- Function: this pin passes the handle's motion to the rocking fork of a fused switch.
- Datum: the underside of the handle's inner arm, which is 2.28 mm thick. The pin hangs square to it, 70 mm from the handle's axis, and swings 60°.
- Fork: it tilts 26° each way, so the place where its prongs touch the pin moves between 4.0 and 21.8 mm below the arm.
- The gap between the prongs is 34.2 mm wide, so on each stroke the pin runs free for about 23 mm before it pushes a prong. The gap is cut for a 7 mm pin, with 0.1 mm of play left at each end of the stroke. At mid-swing the root of the gap comes within 4.5 mm of the pin's axis.
- Worst load: 150 N on the hookstick with stuck contacts gives 14 N m / 0.07 m = 200 N across the pin, about 5 mm below the arm.
- Sliding contact, greased, 10,000 operations, indoors.
- 2,000 a year, one per switch.

The tilting fork decides the length. Its lowest contact is 21.8 mm below the arm, and a pin of 24 mm reaches 2.2 mm past it. That keeps the contact on the full diameter, above the 0.6 mm chamfer at the tip.

The diameter is 7 mm, as the fork's gap requires. A thinner pin would add lost motion, and the handle could then not push the fork fully to its ends. At mid-swing 1 mm is left to the root of the gap.

The shank through the arm is 5 mm, which leaves a shoulder under the 7 mm body. It is the weakest section: 200 N at 5.2 mm gives 1,040 / 12.3 = 85 MPa in bending.

I cold head the pin from C10C and zinc plate it. The shape is plain and round, and the shank must be soft, because it is upset over the arm to a head of 7.5 mm.

CAD program (OpenSCAD, mm):

```openscad
// Arm pin, drawn upside down: z = 0 is the underside of the arm, and the body points up from it.

$fn = 96;

PLATE = 2.28;
SHANK = 5;
UPSET_D = 7.5;
UPSET_H = 1;
RUNNER_D = 7;
ARM_PIN_LENGTH = 24;

upset = true;

// A solid of revolution about z from [diameter, z] pairs.
module turned(profile) {
    rotate_extrude()
        polygon([for (p = profile) [p[0] / 2, p[1]]]);
}

// Profile of a shank through PLATE below z = 0: upset, or still straight with the same volume.
function rivet_end(upset) =
    upset
        ? [[0, -PLATE - UPSET_H], [UPSET_D, -PLATE - UPSET_H], [UPSET_D, -PLATE], [SHANK, -PLATE], [SHANK, 0]]
        : let (end = -PLATE - UPSET_H * pow(UPSET_D / SHANK, 2))
          [[0, end], [SHANK, end], [SHANK, 0]];

function drive_pin_profile(upset, length) =
    concat(
        rivet_end(upset),
        [[RUNNER_D, 0], [RUNNER_D, length - 0.6], [RUNNER_D - 1.2, length], [0, length]]
    );

turned(drive_pin_profile(upset, ARM_PIN_LENGTH));
```
